The X-ray generator stands upright on four legs, each ending in a spring and a guard. In the pipe the same legs carry the nose bracket. Please design one leg.

Heights are from the floor, with the generator standing. The leg is vertical, 102 mm from the generator's axis. Its foot is at 79.5 mm. At 188 mm its centreline meets that of a 16 mm round aluminium bar, which climbs inward to the vessel at 25 degrees above level. They are joined there.

Under the foot sits a coil spring, 18 mm outside, of 2.2 mm wire. A steel stem screws in through it with an M6 stud 11 mm long. All four feet must end up level.

In a collision, the leg sees 1.2 kN along its axis and 120 N sideways, acting 55 mm beyond the foot. Wet sites; 240 a year.

Round bar of 16 mm in 6061 matches the bar it meets, so both can be cut at the same mitre and welded all round. The joint turns through 65 degrees, which makes the mitre 32.5 degrees.

The side load acts 55 + 108.5 mm from the knee: 120 × 163.5 / 402 mm³ = 49 MPa. The axial load adds 6 MPa. Welding softens 6061-T6, but not to that level. The 16 mm foot also just covers the spring's mean diameter of 15.8 mm.

An M6 thread, 13 mm deep, takes the 11 mm stud with room below it.

Welding will pull the legs about, so the foot is sawn with stock. Once all four are on the vessel, the feet are faced level and tapped in a single set-up. That way the stems come out parallel. Paint follows the welding.

The model, in FreeCAD:

```python
"""Leg, as it stands. The origin is on its centreline at the foot's face, 79.5 mm above the floor."""

import math
import FreeCAD as App
import Part
from FreeCAD import Vector

PITCH = {3: 0.5, 4: 0.7, 5: 0.8, 6: 1, 8: 1.25, 10: 1.5, 12: 1.75}


def tapped(size, depth):
    """A blind tapped hole, drilled three pitches deeper than its thread."""
    thread = Part.makeCylinder(size / 2, depth)
    drill = Part.makeCylinder((size - PITCH[size]) / 2, 3 * PITCH[size], Vector(0, 0, depth))
    return thread.fuse(drill)


GRIP_D = 25
LUG_T = 6
SPRING_ROOM = 64
LOW_RING = GRIP_D / 2
LEG_D, LEG_FROM, LEG_KNEE, KNEE_ANGLE, LEG_THREAD = 16, LOW_RING + LUG_T / 2 + SPRING_ROOM, 188, 25, 13
LEG_MITRE = (90 - KNEE_ANGLE) / 2


def make_leg():
    # +x points to the vessel
    knee = LEG_KNEE - LEG_FROM
    leg = Part.makeCylinder(LEG_D / 2, knee + LEG_D)
    drop = LEG_D * math.tan(math.radians(LEG_MITRE))
    mitre = Part.Face(Part.makePolygon([
        Vector(-LEG_D, -LEG_D, knee + drop),
        Vector(LEG_D, -LEG_D, knee - drop),
        Vector(LEG_D, -LEG_D, knee + 2 * LEG_D),
        Vector(-LEG_D, -LEG_D, knee + 2 * LEG_D),
        Vector(-LEG_D, -LEG_D, knee + drop),
    ])).extrude(Vector(0, 2 * LEG_D, 0))
    return leg.cut(mitre).cut(tapped(6, LEG_THREAD))


result = make_leg()
Part.show(result)
```
